We need the base plate of a driverless pallet truck's chassis, 1,000 a year. It ties two legs to the cabinet above. Datum: x forward from the mast columns' rear faces, y from the middle; its underside is 80 mm above the floor.

Keep clear:
- the lift carriage: x below 90, y within ±249; its back, 834 wide, reaches forward to x = -7
- two mast rails: x 3 to 103, y ±250 to ±295
- the steered drive: radius 110 about (236, 0)
- two casters: radius 61 about (290, ±182)

The legs lie underneath from x = 90 to 160, y ±140 to ±289. Each is pushed up with 5.3 kN at x = -735. The cabinet's rear wall stands on the plate at x = 110 to 118, y within ±362, and its side walls at x = 110 to 201, y ±362 to ±370. A charging collector hangs below on two M6 screws at (198, 300) and (282, 300). A 40 mm cable bundle rises at (160, 332). A rubber contact strip, 30 high and 10 thick, is bonded round the outer edge; over it, stay within 834 wide and x = 410. Dry indoor use.

One flat plate can tie everything together, so I cut it from S355 and weld legs and cabinet to it. The contact strip sets the thickness: 30 mm gives it a full bonding face without an added rim. That also leaves depth for blind M6 threads, 14 mm deep, under the charging collector.

The outline is 810 wide and ends at x = 395, so the strip brings it to 830 and 405. Its front corners are drawn in and rounded, so that the strip bends gently.

The drive gets a hole of radius 118 and the casters one of radius 66, which leaves 8 and 5 mm. The caster holes are joined into a single slot, because the strip of plate between them and the drive would be of little use. In front of it 39 mm of plate remains. At the rear the plate opens for carriage and rails, leaving an arm 108 wide on each side. Beside the rails' inner edges, at y = ±250, I cut the opening to y = ±247, which leaves 3 mm, and 2 mm at its rounded corner. An edge at ±249, where the carriage's room ends, would leave only 1 and 0.5 mm, while a plasma cut this thick can be 1 mm out. The cables get a 46 mm hole, with room for a grommet. At 30 mm, plasma cuts the outline; only the M6 holes need drilling and tapping.

CAD program (FreeCAD, mm):

```python
"""Deck. z = 0 is its underside, 80 above the floor; x and y are the brief's."""

import FreeCAD as App
import Part
from FreeCAD import Vector
from math import cos, radians, tan

PITCH = {3: 0.5, 4: 0.7, 5: 0.8, 6: 1, 8: 1.25, 10: 1.5, 12: 1.75}
SIDES = (-1, 1)
DECK_T = 30
DECK_X = -3
CREASE_X = 132  # where the contact strip's outer face begins to draw in
RIM_X = 405
RIM_Y = 415
RIM_ANGLE = 17
RIM_R = 170
EDGE_T = 10
WELL_X = 90  # front of the room that the carriage sweeps
RISER = (160, 332)
RISER_D = 46
COL_D = 106
COL_Y0 = 250
RAIL_H = 45
CASTER_X = 290
CASTER_Y = 182
STEER_X = 236
SWING_R = 118
CHARGER = (240, 300)


def pair(dx, dy):
    return [(s * dx / 2, s * dy / 2) for s in SIDES]


def about(at, points):
    return [(at[0] + x, at[1] + y) for x, y in points]


CHARGER_HOLES = pair(84, 0)


def path(points):
    """The edges along points."""
    spots, edges = [Vector(p[0], p[1], 0) for p in points], []
    last = spots[0]
    for point, before, at, after in zip(points[1:], spots, spots[1:], spots[2:]):
        a, b = (at - before).normalize(), (after - at).normalize()
        half = a.getAngle(b) / 2
        r = point[2] if len(point) > 2 else 0
        start, end = at - a * (r * tan(half)), at + b * (r * tan(half))
        if (start - last).Length > 1e-6:
            edges.append(Part.LineSegment(last, start).toShape())
        if r:
            middle = at + (b - a).normalize() * (r / cos(half) - r)
            edges.append(Part.Arc(start, middle, end).toShape())
        last = end
    if (spots[-1] - last).Length > 1e-6:
        edges.append(Part.LineSegment(last, spots[-1]).toShape())
    return edges


def outline(points):
    """The face inside points; the first is a sharp corner."""
    return Part.Face(Part.Wire(path(list(points) + [points[0]])))


def turn(before, at, after):
    """1 where a run of points turns left, -1 where it turns right."""
    return 1 if (at[0] - before[0]) * (after[1] - at[1]) > (at[1] - before[1]) * (after[0] - at[0]) else -1


def inset(points, d):
    """The open run of points, moved d to its left."""
    ways = [Vector(b[0] - a[0], b[1] - a[1], 0).normalize() for a, b in zip(points, points[1:])]
    normals, moved = [Vector(-w.y, w.x, 0) for w in ways], []
    for k, (p, a, b) in enumerate(zip(points, normals[:1] + normals, normals + normals[-1:])):
        q = Vector(p[0], p[1], 0) + (a + b) * (d / (1 + a.dot(b)))
        moved.append((q.x, q.y, p[2] - d * turn(*points[k - 1:k + 2])) if len(p) > 2 else (q.x, q.y))
    return moved


def both_sides(half):
    """The points on the +y side, with their images on the -y side before them."""
    return [(p[0], -p[1], *p[2:]) for p in half[::-1]] + list(half)


def bow(x0, y0, x1, angle, r):
    """Half of a front in plan: it draws in from (x0, y0) at the angle, and rounds into the flat at x1."""
    return [(x1, y0 - (x1 - x0) * tan(radians(angle)), r), (x0, y0)]


def holes(d, z0, z1, points=((0, 0),), on=App.Placement()):
    """Cutters for round holes from z0 to z1 along the normal of the plane."""
    normal = on.Rotation.multVec(Vector(0, 0, 1))
    return [Part.makeCylinder(d / 2, z1 - z0, on.multVec(Vector(x, y, z0)), normal) for x, y in points]


def tapped(d, depth, points, on):
    """Blind tapped holes under the plane, drilled three pitches deeper."""
    return holes(d, -depth, 0, points, on) + holes(round(d - PITCH[d], 1), -depth - 3 * PITCH[d], 0, points, on)


UNDER = App.Placement(Vector(0, 0, 0), App.Rotation(Vector(1, 0, 0), 180))
RIM = both_sides([bow(CREASE_X, RIM_Y, RIM_X, RIM_ANGLE, RIM_R)[0], (CREASE_X, RIM_Y, 30), (DECK_X, RIM_Y)])
UP = Vector(0, 0, DECK_T)

deck = outline(inset(RIM, EDGE_T)).extrude(UP)
well = [(WELL_X, COL_Y0 - 3, 5), (COL_D, COL_Y0 - 3, 5), (COL_D, COL_Y0 + RAIL_H + 2, 5), (DECK_X - 5, COL_Y0 + RAIL_H + 2)]  # clears the rails even where the plasma cut is 1 out
deck = deck.cut(outline(both_sides(well)).extrude(UP))

# room for the drive and the casters to swing
r = 132 / 2
x0, x1 = CASTER_X - r, CASTER_X + r
slot = Part.Wire([
    Part.LineSegment(Vector(x1, -CASTER_Y, 0), Vector(x1, CASTER_Y, 0)).toShape(),
    Part.Arc(Vector(x1, CASTER_Y, 0), Vector(CASTER_X, CASTER_Y + r, 0), Vector(x0, CASTER_Y, 0)).toShape(),
    Part.LineSegment(Vector(x0, CASTER_Y, 0), Vector(x0, -CASTER_Y, 0)).toShape(),
    Part.Arc(Vector(x0, -CASTER_Y, 0), Vector(CASTER_X, -CASTER_Y - r, 0), Vector(x1, -CASTER_Y, 0)).toShape(),
])
deck = deck.cut(Part.Face(slot).extrude(UP))
deck = deck.cut(Part.makeCylinder(SWING_R, DECK_T, Vector(STEER_X, 0, 0)))

for hole in holes(RISER_D, 0, DECK_T, [RISER]) + tapped(6, 14, about((CHARGER[0], -CHARGER[1]), CHARGER_HOLES), UNDER):
    deck = deck.cut(hole)

result = deck.removeSplitter()
Part.show(result)
```
